This is one half of the guard round an engine's fan belt, meeting its other half on the crank's upright centre plane; sizes are from the crank axis and the flat front face of the gear case. It must enclose a 400 mm pulley centred 430 up, which moves 30 up and 36 down, and a 420 mm damper on the crank, within the 217 mm between the case and a fan guard in front. The case has M8 threads in its face 290 out, at 180 below and 330 above, and in its top (690 up) and bottom (260 down) 80 out and 14 behind the face; a second belt, 88 in front, leaves sideways to a pulley 427 out and 100 up, under a cover welded to this half, and its alternator's bracket stands 20 proud of the case's face, from 262 out and between 10 and 190 up. Fingers must stay out while air gets in; 100 are wanted a year.

The guard carries no load but its own weight, that of the second belt's cover and a careless hand, so 2.28 mm mild steel is enough, laser cut, folded and painted yellow.

The side wall stands 260 out, about 58 clear of the large pulley. Thirty-two slots of 80 × 8 ventilate it, too narrow for a finger to reach the belt. The front edge stops 7 mm short of the fan guard, which closes that end, and a 25 mm lip stiffens it.

Roof and floor lie on the top and bottom of the gear case and lap 28 mm over it, so the screws there close the joint too. A flange turned outward takes the two face screws. Where the halves meet, 25 mm flanges turn up and down, tapped M5 so that no loose nuts are needed beside the belt. A window 108 × 240 lets the second belt out; it runs back to the case and parts the outward flange, to clear the alternator's bracket.

CAD program (build123d, mm):

```python
"""Belt guard far.

x runs along the crank from the flywheel housing, so the gear case's front face is at x = -1780 and the fan lies toward -x;
y is outward from the crank axis and z is up from it.
"""

from build123d import *

SKIN = 2.28  # aluminium panels, steel guards and cabinets
SHEET = 3.04
STRAP = 4.76
PLATE = 6.35
CLEAT = 7.94  # holds one diameter of an M8 thread
PAD = 12.7
BEND_RADIUS = {SKIN: 3.2, SHEET: 3.2, STRAP: 5, PLATE: 8, CLEAT: 12, PAD: 22}  # inside, as air bending leaves it
SKIN_BEND = BEND_RADIUS[SKIN] + SKIN
RELIEF, CORNER_GAP = 1.5, 0.5  # a relief reaches past its bend; flanges stop short of each other at a corner
CLEAR = {4: 4.5, 5: 5.5, 6: 6.6, 8: 9, 10: 11, 12: 13.5, 16: 17.5, 20: 22}
NEAR, FAR = SIDES = (-1, 1)
X, Y, Z = Vector(1, 0, 0), Vector(0, 1, 0), Vector(0, 0, 1)
WAY = {"X": X, "Y": Y, "Z": Z}
CUT = Mode.SUBTRACT
SLOT, SLOT_PITCH = (98, 14), (111, 25.4)
SHORT_SLOT = (80, 8)
RADIATOR_X = 235
FACE_X = 2900
NOSE_X = -1780  # front face of the gear case
CHARGER_BELT_X = -1868
GEAR_CASE_Z = (-260, 690)
BELT_GUARD_Y, BELT_GUARD_Z, BELT_GUARD_ROWS = 260, (GEAR_CASE_Z[0] - SKIN, GEAR_CASE_Z[1] + SKIN), 32
BELT_GUARD_LIP, BELT_GUARD_LAP = 25, 28
BELT_WINDOW_X, BELT_WINDOW_Z = CHARGER_BELT_X - 20, (-40, 200)  # where the charging belt leaves the guard
BELT_GUARD_SCREWS = [(NOSE_X, s * 290, z) for s in SIDES for z in (-180, 330)]
BELT_GUARD_LAP_SCREWS = {side: [(NOSE_X + BELT_GUARD_LAP / 2, side * 80, z) for z in GEAR_CASE_Z] for side in SIDES}
RING_END = 657
GUARD_X = (RING_END + CLEAT, RING_END + CLEAT + SHEET)
BELT_GUARD_X = RADIATOR_X + GUARD_X[1] + 7 - FACE_X
BELT_GUARD_SEAM_SCREWS = [(BELT_GUARD_X + 45, -SKIN, z + s * 16) for s, z in zip(SIDES, GEAR_CASE_Z)]


def spot(axis, u, v, w):
    """A point w along an axis, and u, v on the other two in the order x, y, z."""
    return Vector(*{"X": (w, u, v), "Y": (u, w, v), "Z": (u, v, w)}[axis])


def outline(corners):
    """A sketch through corners (u, v), or (u, v, radius) where rounded."""
    with BuildSketch() as shape:
        Polygon(*[c[:2] for c in corners], align=None)
        for u, v, *radius in corners:
            if radius:
                fillet(shape.vertices().sort_by_distance((u, v, 0))[0], radius[0])
    return shape.sketch


def folded(path, t, radius=None):
    """The section of bent sheet. The path runs along one face, with the metal on its left."""
    points = [Vector(*p) for p in path]
    runs = [(b - a).normalized() for a, b in zip(points, points[1:])]
    face, back = [], []
    for p, before, after in zip(points, [runs[0], *runs], [*runs, runs[-1]]):
        q = p + Z.cross(before + after) * (t / (1 + before.dot(after)))
        turn, r = before.cross(after).Z, radius or BEND_RADIUS[t]
        radii = ((), ()) if abs(turn) < 1e-6 else ((r + t,), (r,)) if turn > 0 else ((r,), (r + t,))
        face.append((p.X, p.Y, *radii[0]))
        back.append((q.X, q.Y, *radii[1]))
    return outline(face + back[::-1])


def slot_field(centres, columns, rows, size=SLOT, pitch=SLOT_PITCH):
    with BuildSketch() as slot:
        SlotOverall(*size)
    return Sketch([Pos(centre) * place * slot.face() for centre in centres for place in GridLocations(*pitch, columns, rows).local_locations])


def prism(sketch, axis, start, end, mode=Mode.ADD, at=Location()):
    """A sketch extruded along an axis, from start to end."""
    plane = {"X": Plane.YZ.offset(start), "Y": Plane.XZ.offset(-start), "Z": Plane.XY.offset(start)}[axis]
    add([at * Solid.extrude(plane * face, WAY[axis] * (end - start)) for face in sketch.faces()], mode=mode)


def block(xs, ys, zs, mode=Mode.ADD, at=Location()):
    spans = [sorted(s) for s in (xs, ys, zs)]
    add(at * Solid.make_box(*[b - a for a, b in spans], Plane(origin=tuple(a for a, _ in spans))), mode=mode)


def bosses(points, way, diameter, length, mode=Mode.ADD):
    add([Solid.make_cylinder(diameter / 2, length, Plane(origin=Vector(p), z_dir=way)) for p in points], mode=mode)


def drill(points, way, diameter, reach=10):
    """Holes through all that lies within reach of each point."""
    bosses([Vector(p) - way * reach for p in points], way, diameter, 2 * reach, CUT)


def flange(start, end, out, up, t, depth, lip=0):
    """An edge flange along the outer corner from start to end. A lip turns in, or out if negative."""
    start, end = Vector(start), Vector(end)
    top = depth - t if lip < 0 else depth
    path = [(-BEND_RADIUS[t] - t - 1, 0), (0, 0), (0, top)] + ([(-lip, top)] if lip else [])
    section = Plane(origin=start, x_dir=out, z_dir=out.cross(up)) * folded(path, t)
    extrude(section, amount=(end - start).length, dir=(end - start).normalized())


def tray(axis, at, sense, us, vs, t, sides=(0, 0), ends=(0, 0), lip=0):
    """A sheet with its outer face at 'at' and flanges toward sense; sides bound u and carry the lip, ends bound v."""
    bend = BEND_RADIUS[t] + t
    u0, u1 = us[0] + bend * bool(sides[0]), us[1] - bend * bool(sides[1])
    v0, v1 = vs[0] + bend * bool(ends[0]), vs[1] - bend * bool(ends[1])
    block(*zip(spot(axis, u0, v0, at), spot(axis, u1, v1, at + sense * t)))
    for s, u, v, side, end in zip(SIDES, us, vs, sides, ends):
        if side:
            flange(spot(axis, u, v0, at), spot(axis, u, v1, at), spot(axis, s, 0, 0), WAY[axis] * sense, t, side, lip)
        if end:
            flange(spot(axis, u0, v, at), spot(axis, u1, v, at), spot(axis, 0, s, 0), WAY[axis] * sense, t, end)
    for a, u, side in zip(SIDES, us, sides):  # above a square relief both flanges run on to close the corner
        for b, v, end in zip(SIDES, vs, ends):
            if side and end:
                root, tip = at + sense * (bend + RELIEF), t + CORNER_GAP
                block(*zip(spot(axis, u, v - b * bend, root), spot(axis, u - a * t, v - b * tip, at + sense * (side - (bend + RELIEF) * bool(lip)))))
                block(*zip(spot(axis, u - a * bend, v, root), spot(axis, u - a * tip, v - b * t, at + sense * end)))


def belt_guard():  # roof and floor lap over the gear case, and turn out in a flange where the halves meet
    rear, leg = NOSE_X - SKIN_BEND - RELIEF, BELT_GUARD_Y - SKIN_BEND - RELIEF
    tray("Y", BELT_GUARD_Y, -1, (BELT_GUARD_X, rear), BELT_GUARD_Z, SKIN, (BELT_GUARD_LIP, 0), (leg, leg))
    prism(folded([(NOSE_X - 20, BELT_GUARD_Y - SKIN), (NOSE_X, BELT_GUARD_Y - SKIN), (NOSE_X, 310)], SKIN), "Z", GEAR_CASE_Z[0] + 30, 400)
    for s, z in zip(SIDES, GEAR_CASE_Z):
        block((NOSE_X - 20, NOSE_X + BELT_GUARD_LAP), (SKIN_BEND + RELIEF, BELT_GUARD_Y - 20), (z, z + s * SKIN))
        prism(folded([(0, z + s * BELT_GUARD_LIP), (0, z), (20, z)][::s], SKIN), "X", BELT_GUARD_X + SKIN + CORNER_GAP, rear)
    drill(BELT_GUARD_SCREWS, X, CLEAR[8])
    drill(BELT_GUARD_LAP_SCREWS[FAR], Z, CLEAR[8])
    prism(slot_field([(BELT_GUARD_X + 55, sum(BELT_GUARD_Z) / 2)], 1, BELT_GUARD_ROWS, SHORT_SLOT), "Y", BELT_GUARD_Y - SKIN, BELT_GUARD_Y, CUT)


with BuildPart() as guard:
    belt_guard()
    block((BELT_WINDOW_X, NOSE_X), (BELT_GUARD_Y - 5, 320), BELT_WINDOW_Z, CUT)
    drill(BELT_GUARD_SEAM_SCREWS, Y, 5)

result = guard.part
```
